Three pivots of a printed robot arm should share one pin, clamped by an M4 screw. Seats are reamed to 5.9 mm, running eyes to 6. At the forearm's lever, two 4.4 mm thick plates stand 12 mm apart; at the crank, a spacer bored to 6.15 mm takes the place of one of them. Between the two, a 4.4 mm rod eye needs a thrust face at one side, with a 6.6 mm spacer filling the other. At the elbow the pin is gripped in one 4.4 mm plate only. Measured from that plate's outer face, it carries a running eye from 0.7 to 5.1 mm and a hub from 5.3 to 16.3 mm. In a jam the rod's eye pushes with 140 N, at worst between supports 11.3 and 16 mm away. 300 pins a year.

One shape fits all three if a flange divides it unevenly. On one side a 4.4 mm spigot is pressed into a plate or, at the crank, centres the spacer. The flange is 0.6 mm thick and 9 mm across, a thrust face for the rod or the arm's eye. On the other side the barrel is 15.8 mm long. Between the two parts, 12 - 0.6 + 4.4 mm brings it flush with the second one's outer face; at the elbow it ends 16.4 mm out, 0.1 mm beyond the hub, so the screw clamps the pin and not the hub.

Both ends are 5.94 mm, tight in the seats and 0.06 mm free in the eyes. With the 4.2 mm bore the section modulus is 15.4 mm³. The jam bends it with 140 x 11.3 x 16 / 27.3 = 927 N mm, or 60 MPa, which 6061-T6 carries easily and a printed pin would not.

It is turned from bar, with barrel, flange and bore in one holding, then anodised.

The model, in build123d:

```python
"""Long bush. The pin at each end of the rod, and at the elbow."""

from build123d import *

T = 4.4  # every flat link
FLANGE_T = 0.6
FORE_IN = 6
BUSH_D = 5.94
BUSH_BORE = 4.2
FLANGE_D = 9
TURNED_EDGE = 0.3
LONG_BARREL_L = 2 * FORE_IN - FLANGE_T + T
ON_FLOOR = (Align.CENTER, Align.CENTER, Align.MIN)
HANGING = (Align.CENTER, Align.CENTER, Align.MAX)
spigot = T
barrel = LONG_BARREL_L

with BuildPart() as bush:
    Cylinder(BUSH_D / 2, spigot, align=HANGING)
    Cylinder(FLANGE_D / 2, FLANGE_T, align=ON_FLOOR)
    Cylinder(BUSH_D / 2, FLANGE_T + barrel, align=ON_FLOOR)
    chamfer(bush.edges().group_by(Axis.Z)[0] + bush.edges().group_by(Axis.Z)[-1], TURNED_EDGE)
    Hole(BUSH_BORE / 2)

result = bush.part
```
